The last pinion before a servo's output sees the highest tooth force in the gearbox. It turns with its own shaft and carries the wheel that drives it.

Measured from the lower bush's flange face:

- bushes of 4 mm bore and 4 mm length, flange faces at 0 and 20.7 mm, end play 0.2 mm;
- output gear: 33 teeth, module 0.8, 20°, profile shift −0.35, from 0.65 to 10.65 mm, axis 17.6 mm away, to be driven at 3 : 1;
- carried wheel: bore 6 mm, from 14.7 to 20.2 mm;
- between them a foreign wheel, 17.15 mm across, turns from 11.05 to 14.25 mm, axis 14.35 mm away.

The carried wheel brings 4.4 N·m at the peak, and the output mesh has 894 N at the pitch circle. Lubrication is by grease. Make 3,000 a year.

With 894 N on small teeth, the flanks need a hard skin over a tough core. I use case-hardened 16MnCr5, with 11 teeth hobbed directly on the shaft.

The teeth are 10.65 mm long and overlap the output gear by about 0.3 mm at each end, so the end play never shortens the contact. They stop just below the foreign wheel. A +0.35 profile shift counters undercut, and slightly shortened tips keep a wider land.

Above the teeth the shaft narrows to a 7 mm neck, which passes the foreign wheel with more than 2 mm to spare. The neck carries all the torque: 16 × 4,400 / (π × 7³) = 65 MPa.

Its upper end is the shoulder for the carried wheel, which is pressed down onto a 6.03 mm knurled seat. It has to come from above, because the 10.8 mm teeth block the other way.

Both journals are ground to 3.97 mm between centres, with a 0.3 mm radius at the shoulder.

The part in CadQuery (millimetres):

```python
"""Third pinion. Its z = 0 is the shaft's lower end, 4 mm below the lower bush's flange face."""

import math
import cadquery as cq

LEAD_IN = 0.3  # chamfer on seats and spigots
CASE_H = 25
BUSH_T = 2
BUSH_SEAT = 2
MEDIUM_BUSH = (4, 5.5, 9)
WRAPPED_L = 4
WRAPPED_T = 0.75
POST_TOP = 2.8
JOURNAL_PLAY, JOURNAL_R, PINION_CENTRE_D = 0.03, 0.3, 1.4
THRUST_SHIM_T = 0.2
END_PLAY = 0.2
PRESSURE_ANGLE, SHIFT, BACKLASH = 20, 0.35, 0.04
TOPPING = 0.1  # modules taken off the pinions' tips, for a wider land
THIRD_WHEEL_W = 5.5
OUTPUT_MODULE = 0.8
THIRD_PINION_TEETH = 11
OUTPUT_GEAR_W = 10
THIRD_SEAT = 6
THIRD_NECK = 7
GEAR_PRESS = 0.03  # the shafts' seats are turned larger by this; their knurl, which stands 0.1 higher, is drawn smooth


def polar(centre, radius, degrees):
    return centre[0] + radius * math.cos(math.radians(degrees)), centre[1] + radius * math.sin(math.radians(degrees))


LAND = 0.3
SHAFT_FOOT = POST_TOP + WRAPPED_T
SHAFT_TOP = CASE_H - WRAPPED_T - END_PLAY
OUTPUT_GEAR_Z = BUSH_SEAT + BUSH_T + THRUST_SHIM_T
THIRD_WHEEL_Z = SHAFT_TOP - LAND - THIRD_WHEEL_W
THIRD_PINION_TOP = OUTPUT_GEAR_Z + OUTPUT_GEAR_W + LAND
THIRD_PINION_W, THIRD_NECK_L = THIRD_PINION_TOP - SHAFT_FOOT - LAND, THIRD_WHEEL_Z - THIRD_PINION_TOP
THIRD_KNURL = THIRD_SEAT + GEAR_PRESS
THIRD_TAIL = [(THIRD_NECK, 0), (THIRD_NECK, THIRD_NECK_L), (THIRD_KNURL, THIRD_NECK_L), (THIRD_KNURL, THIRD_NECK_L + THIRD_WHEEL_W),
              (THIRD_KNURL - 2 * LAND, SHAFT_TOP - THIRD_PINION_TOP)]


def slope(degrees):
    return math.tan(math.radians(degrees))


def tip_diameter(module, teeth, shift, helix=0, topping=0):
    return module * (teeth / math.cos(math.radians(helix)) + 2 + 2 * shift - 2 * topping)


def gear_outline(module, teeth, shift, helix=0, topping=0):
    """Involute teeth, the first one on +x."""
    pitch = module * teeth / math.cos(math.radians(helix)) / 2
    base = pitch * math.cos(math.radians(PRESSURE_ANGLE))
    tip = tip_diameter(module, teeth, shift, helix, topping) / 2
    root = tip - (2.25 - topping) * module
    thickness = math.pi * pitch / teeth + 2 * shift * module * slope(PRESSURE_ANGLE) - BACKLASH

    def half_angle(radius):
        roll, at_pitch = math.acos(min(base / radius, 1)), math.radians(PRESSURE_ANGLE)
        return math.degrees(thickness / 2 / pitch + math.tan(at_pitch) - at_pitch - math.tan(roll) + roll)

    foot = root + 0.3 * module  # where the round root meets the flank
    radii = [foot + (tip - foot) * k / 5 for k in range(6)]
    outline = cq.Workplane("XY").moveTo(*polar((0, 0), foot, -half_angle(foot)))
    for k in range(teeth):
        middle = 360 * k / teeth
        rising = [polar((0, 0), r, middle - half_angle(r)) for r in radii]
        falling = [polar((0, 0), r, middle + half_angle(r)) for r in reversed(radii)]
        outline = (
            outline.spline(rising[1:], includeCurrent=True)
            .threePointArc(polar((0, 0), tip, middle), falling[0])
            .spline(falling[1:], includeCurrent=True)
            .threePointArc(polar((0, 0), root, middle + 180 / teeth), polar((0, 0), foot, middle + 360 / teeth - half_angle(foot)))
        )
    return outline.close()


def pinion_outline(width, bush, tail, stock=0):
    """A pinion's shaft before and behind its teeth, as radius and z; stock lies on the journals."""
    journal, land, teeth = (bush[0] - JOURNAL_PLAY) / 2 + stock, tail[0][0] / 2, WRAPPED_L + LAND
    shoulder = teeth + width + tail[-1][1]
    end = shoulder + WRAPPED_L
    return ([(journal - LEAD_IN, 0), (journal, LEAD_IN), (journal, WRAPPED_L), (land, WRAPPED_L), (land, teeth)],
            [*[(d / 2, teeth + width + z) for d, z in tail], (journal, shoulder), (journal, end - LEAD_IN), (journal - LEAD_IN, end)])


module = OUTPUT_MODULE
teeth = THIRD_PINION_TEETH
width = THIRD_PINION_W
bush = MEDIUM_BUSH
tail = THIRD_TAIL

before, behind = pinion_outline(width, bush, tail)
centre, end = PINION_CENTRE_D / 2, behind[-1][1]
corners = (before[2], behind[-3])
shaft = (
    cq.Workplane("XZ")
    .polyline([(0, centre), (centre, 0), *before, *behind, (centre, end), (0, end - centre)])
    .close()
    .revolve(360, (0, 0, 0), (0, 1, 0))
    .edges("%CIRCLE")
    .filter(lambda e: any(math.dist((e.radius(), e.Center().z), corner) < 1e-3 for corner in corners))
    .fillet(JOURNAL_R)
)
gear = gear_outline(module, teeth, SHIFT, topping=TOPPING).extrude(width).translate((0, 0, WRAPPED_L + LAND))

result = shaft.union(gear)
```
